A strong tension spring throws the blades of a hand-charged switch. This piece is the spring's fixed end.

- The spring hangs beside an upright steel frame bar, 60 mm wide and 12 mm thick. Its centreline is 43 mm outside the bar's edge.
- The piece is held on the bar's front face.
- A sheet screen stands between bar and spring, with a 24 mm hole for this piece.
- The hook is of 6 mm wire and must not wander sideways, although the spring swings a little with every stroke.
- The pull varies between 540 and 1150 N, across the piece.
- It is needed 120 times a year.

The spring's 1150 N acts 43 mm from the bar's edge and gives 49 Nm there. A round pin of 16 mm has a section modulus of 402 mm³, so it sees 123 MPa. That is safe in mild steel, which also welds well. The pin passes the 24 mm hole with 4 mm all round.

From the spring's centreline it runs 83 mm inward. The last 40 mm lie along the face of the frame bar, long enough for a weld on both sides.

A groove 7 mm wide and 2 mm deep holds the 6 mm hook, free to rock but not to walk. The 12 mm root is no weak point, because only the hook's own load acts there. Beyond the groove's middle the pin goes on for 18 mm, so a jolt cannot throw the hook off. The free end has a 1 mm chamfer. All of it is turned from sawn bar.

CAD program (build123d, mm):

```python
"""Anchor pin."""

from build123d import *

SKIN = 2
SCREEN_X = 429
FRAME_W = 60
FRAME_X = SCREEN_X - SKIN - FRAME_W / 2
SPRING_X = 470
SPRING_PIN_D = 16
HOOK_GROOVE = (7, 2)
PIN_END = 18


def turned(*outline, mode=Mode.ADD):
    """A body of revolution about z from (radius, height) corners."""
    with BuildSketch(Plane.XZ, mode=Mode.PRIVATE) as half:
        Polygon(*outline, align=None)
    revolve(half.sketch, Axis.Z, mode=mode)


ANCHOR_PIN_L = SPRING_X - FRAME_X + 10
length = ANCHOR_PIN_L

r, half, root = SPRING_PIN_D / 2, HOOK_GROOVE[0] / 2, SPRING_PIN_D / 2 - HOOK_GROOVE[1]
with BuildPart() as part:
    turned((0, -PIN_END), (r, -PIN_END), (r, -half), (root, -half), (root, half), (r, half), (r, length), (0, length))
    chamfer(part.edges().sort_by(Axis.Z)[0], 1)

result = part.part
```
